Port propeller of a 1 kg toy boat-tank that children use in pools.
- Turns anticlockwise, seen from astern, to go ahead.
- Shaft: 2 mm steel, knurled, ending 6.4 mm aft of the spokes of a ring guard.
- Guard: 28 mm bore, ending 10 mm aft of the spokes. The propeller must stay inside it.
- Stern tube: brass, 4.6 mm wide with a 2.2 mm bore, ending 0.1 mm aft of the spokes. The shaft can slide forward until the hub meets it.
- Drive: 1.6 mN·m at 5,000 rpm. Wanted: about 0.45 N of thrust, and some thrust astern.
- It may strike grit, twigs or a fingertip.
- 50,000 a year.

Turning anticlockwise to go ahead makes it left-handed. Three blades reach a diameter of about 25.5 mm, which leaves some 1.3 mm to the guard for grit to pass.

On that disc, 0.45 N needs at least 0.3 W, and the shaft brings 0.84 W, so the target is plausible but has to be measured. The pitch is 10 mm, or 0.83 m/s at 5,000 rpm.

The hub is 8 mm long with a blind bore, 1.95 mm wide and 6 mm deep. Pressed home on the shaft's end, it stands 0.4 mm clear of the spokes and ends inside the guard. Going ahead, the thrust takes up the 0.3 mm to the stern tube, and the hub runs on the tube's end.

PP takes knocks without breaking, and doesn't mind pool water. Edge-on, though, the blades hardly bend, and they are 1.4 mm thick. A fingertip can reach them from astern, where they pass at up to 6.7 m/s, and square edges would meet it with sharp corners: all their edges are rounded to 0.5 mm. Seen along the axis the blades don't overlap, so an injection mould can part along them and open straight, without slides.

The part in CadQuery (millimetres):

```python
"""Left propeller. Z points astern from the hub's fore face, which stands 0.4 mm aft of the guard's spokes.

PROP_X (that face) and PROP_SHAFT_X (the shaft's fore end) are places along the boat, forward positive.
"""

import math
import cadquery as cq

SHAFT_D = 2
GRIP = 0.05
PROP_D = 26
PROP_X = -113
PROP_HUB = 8
PROP_PITCH = 10
BLADES = 3
EDGE_R = 0.5  # rounds the blades' edges, which a fingertip can reach
PROP_SHAFT_X = -69.5
PROP_SHAFT_L = 49.5


def blade_sheet(hand, low, high, wide=6):
    """A twisted sheet of constant pitch, between the heights low and high above its middle surface."""
    sections = []
    for r in (1.5, 5, 9, PROP_D / 2 + 1):
        rise = hand * min(PROP_PITCH / (2 * math.pi * r), 0.95) * wide
        points = [
            cq.Vector(r, y * wide, PROP_HUB / 2 + y * rise + z)
            for y, z in ((-1, low), (1, low), (1, high), (-1, high))
        ]
        sections.append(cq.Wire.makePolygon(points, close=True))
    return cq.Workplane(obj=cq.Solid.makeLoft(sections))


BLADE = [(1.8, -1.6), (9.5, -6), (PROP_D / 2 - 0.3, -2.6), (PROP_D / 2 - 0.3, 2.6), (9.5, 6), (1.8, 1.6)]
hand = -1

hub_profile = (
    cq.Sketch()
    .polygon([(0, 0), (2.8, 0), (2.9, PROP_HUB / 2), (2.8, PROP_HUB), (0, PROP_HUB), (0, 0)])
    .vertices(">XY")
    .fillet(1.5)
)
screw = cq.Workplane("XZ").placeSketch(hub_profile).revolve(360, (0, 0, 0), (0, 1, 0))

blade_outline = (
    cq.Sketch()
    .polygon(BLADE + BLADE[:1])
    .vertices(">X")
    .fillet(3)
    .reset()
    .vertices(">Y or <Y")
    .fillet(4)
    .reset()
)
blade = blade_sheet(hand, -0.7, 0.7).intersect(
    cq.Workplane("XY", origin=(0, 0, -5)).placeSketch(blade_outline).extrude(20)
)
for k in range(BLADES):
    screw = screw.union(blade.rotate((0, 0, 0), (0, 0, 1), k * 360 / BLADES))

# Both edges round each blade: outside the hub, and not the upright lines within the blade's rim
screw = (
    screw.edges()
    .filter(lambda e: math.hypot(e.positionAt(0.5).x, e.positionAt(0.5).y) > 3 and abs(e.tangentAt(0.5).z) < 0.8)
    .fillet(EDGE_R)
)

# The shaft's bore, with a lead-in at its mouth
bore_r = (SHAFT_D - GRIP) / 2
bore_end = PROP_X - PROP_SHAFT_X + PROP_SHAFT_L
bore = (
    cq.Workplane("XZ")
    .polyline([(0, 0), (bore_r + 0.3, 0), (bore_r, 0.3), (bore_r, bore_end), (0, bore_end)])
    .close()
    .revolve(360, (0, 0, 0), (0, 1, 0))
)

result = screw.cut(bore)
```
